A porcelain bushing of about 6 kg stands on the 2 mm stainless 304 roof of an outdoor cabinet, and the sheet beneath it needs stiffening, because at 1 g sideways on a lorry the bushing tips with 6 x 9.81 x 0.08 = 5 N m. Seen from the bushing's axis, the stiffener lies against the roof's underside between a frame rail that begins 99 mm toward the door and a beam that begins 287 mm toward the rear; the bushing's 68 mm stem passes through a 74 mm hole in the roof and carries up to 400 A. Live metal starts 111 mm below the roof and must keep 90 mm of air, the place is sheltered but damp, and the yearly need is 120.

A second flat plate under the sheet is the simplest stiffener here, as it takes hardly any of the air above the live parts. At 3 mm thick it leaves 108 mm to them. Even if the two plates only bend side by side, stiffness grows from 2³ to 2³ + 3³, more than fourfold.

The plate is 370 mm from front to rear and 300 mm across. It stops 8 mm short of the rail and of the beam, so it nearly fills the span between them without keeping the roof from lying flat on the frame. Its 74 mm hole matches the roof's and leaves 3 mm round the stem.

Stainless 304 is the roof's own grade, so the two weld together readily and don't corrode each other. It is also practically non-magnetic, which matters for a closed plate round a 400 A conductor. The outline and the hole are laser-cut, and nothing is bent.

The part in FreeCAD (millimetres):

```python
"""Roof doubler. Stiffens the roof under the bushing, between two top rails.

The origin is the cabinet's middle, at the roof's underside; x points to the rear and z up. The bushing's axis is at x = -312.
"""

import FreeCAD as App
import Part
from FreeCAD import Vector

FRAME_X = 461
ANGLE = 50
NEUTRAL_X = -312
TANK_HOLE = 74
DOUBLER_W = 300
DOUBLER_T = 3

x0 = ANGLE + 8 - FRAME_X
x1 = -ANGLE / 2 - 8

plate = Part.makeBox(x1 - x0, DOUBLER_W, DOUBLER_T, Vector(x0, -DOUBLER_W / 2, -DOUBLER_T))
hole = Part.makeCylinder(TANK_HOLE / 2, DOUBLER_T + 2, Vector(NEUTRAL_X, 0, -DOUBLER_T - 1))

result = plate.cut(hole)
Part.show(result)
```
